- A brush arm on a floor sweeper swings 8° on this pin, which stands out from one chassis plate only.
- Measure from the plate's face. The plate is 5 mm thick and has a 9 mm hole for an M8 × 16 screw from behind. The screw has a dry locking patch.
- The arm has two plastic bushes, bore 12. Their outer flange faces lie 2.5 and 59.5 mm from the plate. The battery stands beside the arm, 86 mm from the plate.
- The arm must stay on the pin with a few tenths of end play and come off for service. An M12 washer, 2.5 thick, protects the outer bush.
- Load to allow for, should the lift actuator stall with the brush blocked: 220 N across the pin, 31 mm from the plate.
- Dry dust, no lubrication.
- Needed: 3,000 a year, two per machine.

The pin is a cantilever, so its root decides. At the foot 220 N × 29 mm gives 6.4 N m. With the M8 thread bored into it, the 12 mm section has 136 mm³, which makes 47 MPa: little for C45. The steel is chosen as much for a smooth, hard-wearing surface under dry bushes.

It is turned from bar. The foot, 24 mm across and 2.3 mm thick, spreads the screw's clamping over the plate and serves as the inner stop for the arm. The shank is 11.96 mm, a running fit in the bushes.

A groove for a 9 mm retaining clip starts 62.2 mm from the plate. Bushes and washer take 59.5 mm of the 59.9 mm between foot and groove, so 0.4 mm of play remains. In the machine the clip alone doesn't free the arm: it would have to slide over 65 mm to clear the pin, and the battery stops it after 26.5 mm. For service the M8 screw comes out, and the arm leaves with its pin.

The thread is 15 mm deep, and the screw enters it by 11 mm.

Were the pin round all over, nothing would hold it while that screw is turned: the drag of the locking patch would spin it in its bushes. So the last 4 mm of its free end have two milled flats, 10 mm across, for a spanner. The end stands 70.2 mm from the plate, and the 15.8 mm from there to the battery leave room for the spanner's jaws.

The part in FreeCAD (millimetres):

```python
"""Pivot pin."""

import FreeCAD as App
import Part
from FreeCAD import Vector

PITCH = {8: 1.25}
FRAME_X = 211
BRUSH_X = 180
BRUSH_ARM_HALF = 27.5
PIVOT_D, PIVOT_FOOT, PIVOT_GROOVE = 12, (24, 2.3), (9, 1.15)  # foot across and thick; groove for DIN 6799 9
PIVOT_FLATS = (10, 4)  # for a spanner, at the free end: across, long
RUNNING_FIT = 0.04


def spun(profile):
    """A profile (radius, height) revolved about z."""
    points = [Vector(0, radius, height) for radius, height in profile]
    face = Part.Face(Part.makePolygon(points + points[:1]))
    return face.revolve(Vector(0, 0, 0), Vector(0, 0, 1), 360)


PIVOT_L = FRAME_X - BRUSH_X + BRUSH_ARM_HALF + 3.7  # to the groove: past the outer bush's flange and the washer, with 0.2 to spare; the foot leaves another 0.2

r, (foot, thick), (root, wide), end = (PIVOT_D - RUNNING_FIT) / 2, PIVOT_FOOT, PIVOT_GROOVE, PIVOT_L + 4 + PIVOT_FLATS[1]
pin = spun([
    (0, 0), (foot / 2, 0), (foot / 2, thick), (r, thick),
    (r, PIVOT_L), (root / 2, PIVOT_L), (root / 2, PIVOT_L + wide), (r, PIVOT_L + wide),
    (r, end - 0.5), (r - 0.5, end), (0, end),
])

# tapped hole M8 up from the foot, with its deeper core hole
d, depth = 8, 15
pin = pin.cut(Part.makeCylinder(d / 2, depth))
pin = pin.cut(Part.makeCylinder(6.8 / 2, depth + 2 * PITCH[d]))

across, long = PIVOT_FLATS
for y in (across / 2, -across * 3 / 2):  # the flats hold the pin while its screw is turned
    pin = pin.cut(Part.makeBox(foot, across, 2 * long, Vector(-foot / 2, y, end - long)))

result = pin
Part.show(result)
```
